One upright plate on each side holds a racing quadcopter's camera and lets the pilot set its upward tilt, at least from 20° to 40°. Take x forward from the frame's centre and height from the base plate's top, in mm. The base is 4 thick and reaches x 54 at its nose; the roof's underside is at 30, its side rails are 1.5 thick, and a cross plate on them ends at x 49.3. The camera has a 26 square case reaching from 7.5 behind its side screws, where its edges are bevelled by 1, to 3 ahead, where it starts to taper. Its 16.5 lens ends 22.5 ahead of them, on a neck 12 thick as far as 17 ahead, and widens from there to its full 16.5 at 19.8. It is 27 across its bosses and has M2 threads in each side, at the middle and 7 above. It weighs 13 g and pulls 1.3 N at full thrust, shared by both plates. Propeller tips pass 64.4 from (76, ±76), at height 21. Production takes 6,000 plates a year.

Tilt needs a pivot and a lock, and the camera's two threads a side provide both. The pivot hole is at x 42.4, height 15.2. There the case turns with 0.7 mm below it and 1.5 mm above, and the lens just clears the cross plate.

A 2.2 mm slot curves round the pivot at 7 mm radius. Its 30° of travel gives 15° to 45°, its ends are the stops, and the upper screw clamps anywhere along it. Three more curved slots are cut round the pivot.

The plate is 1.5 mm phenolic laminate, routed. One tab 3 mm deep stands in the base and two tabs 1.3 mm high enter the roof rail, so the plate is trapped without screws of its own. Small round reliefs beside each tab let the shoulders seat. The front edge leans back toward the roof and stays about 3.6 mm from the propeller's tips.

The model, in CadQuery:

```python
"""Camera cheek, drawn lying flat: X is forward from the frame's centre, Y is height from the base plate's top, Z is the thickness."""

import math

import cadquery as cq

PLATE_T = 1.5
BASE_INNER_R = 1.5
TIP_R = 0.5
M2_CLEAR = 2.2
STANDOFF_L = 30
CHEEK = [(23.5, STANDOFF_L), (23.5, 25), (28.5, 21.5), (28.5, 8), (25, 4), (25, 0), (52, 0), (52, 1.2), (49, 5.5), (44.5, STANDOFF_L)]
INSIDE_CORNERS = [(28.5, 21.5), (28.5, 8), (49, 5.5)]
TOP_TABS, FOOT_TABS = [(25.5, 30.5), (35, 39.5)], [(28, 38)]  # from, to
TOP_TAB_H, FOOT_TAB_H = PLATE_T - 0.2, 3  # short of the plates' far faces
TAB_RELIEF_D = 1.4
PIVOT_X, PIVOT_H = 42.4, 15.2
CAMERA_LOW = 15
CAMERA_HIGH = 45
LOCK_R, OUTER_ARC_R = 7, 10.7  # the lock screw stands above the pivot and runs in the first slot
CHEEK_ARCS = [(LOCK_R, 90 + CAMERA_LOW, CAMERA_HIGH - CAMERA_LOW), (LOCK_R, 200, 65), (OUTER_ARC_R, 125, 37), (OUTER_ARC_R, 192, 62)]  # radius, start, sweep


def rounded(points, inside, inner, outer):
    """A plate whose inside corners have the cutter's room and whose points are broken."""

    def at(corners):
        return lambda e: (round(e.Center().x, 4), round(e.Center().y, 4)) in corners

    return (
        cq.Workplane("XY")
        .polyline(points)
        .close()
        .extrude(PLATE_T)
        .edges("|Z")
        .filter(at(inside))
        .fillet(inner)
        .edges("|Z")
        .filter(at([p for p in points if p not in inside]))
        .fillet(outer)
    )


def arc_slot(radius, start, sweep_angle):
    """A round-ended slot about the pivot."""

    def polar(r, angle):
        a = math.radians(angle)
        return (PIVOT_X + r * math.cos(a), PIVOT_H + r * math.sin(a))

    near, far = radius - M2_CLEAR / 2, radius + M2_CLEAR / 2
    middle, end = start + sweep_angle / 2, start + sweep_angle
    return (
        cq.Workplane("XY")
        .moveTo(*polar(far, start))
        .threePointArc(polar(far, middle), polar(far, end))
        .tangentArcPoint(polar(near, end), relative=False)
        .threePointArc(polar(near, middle), polar(near, start))
        .tangentArcPoint(polar(far, start), relative=False)
        .close()
        .extrude(PLATE_T)
    )


cheek = rounded(CHEEK, INSIDE_CORNERS, BASE_INNER_R, TIP_R)

for tabs, edge, height in ((TOP_TABS, STANDOFF_L, TOP_TAB_H), (FOOT_TABS, 0, -FOOT_TAB_H)):
    for start, end in tabs:
        reliefs = (
            cq.Workplane("XY")
            .pushPoints([(start - TAB_RELIEF_D / 2, edge), (end + TAB_RELIEF_D / 2, edge)])
            .circle(TAB_RELIEF_D / 2)
            .extrude(PLATE_T)
        )
        tab = (
            cq.Workplane("XY")
            .center((start + end) / 2, edge + height / 2)
            .rect(end - start, abs(height))
            .extrude(PLATE_T)
        )
        cheek = cheek.cut(reliefs).union(tab)  # the relief lets the shoulder seat

for radius, start, sweep_angle in CHEEK_ARCS:
    cheek = cheek.cut(arc_slot(radius, start, sweep_angle))

pivot = cq.Workplane("XY").center(PIVOT_X, PIVOT_H).circle(M2_CLEAR / 2).extrude(PLATE_T)

result = cheek.cut(pivot)
```
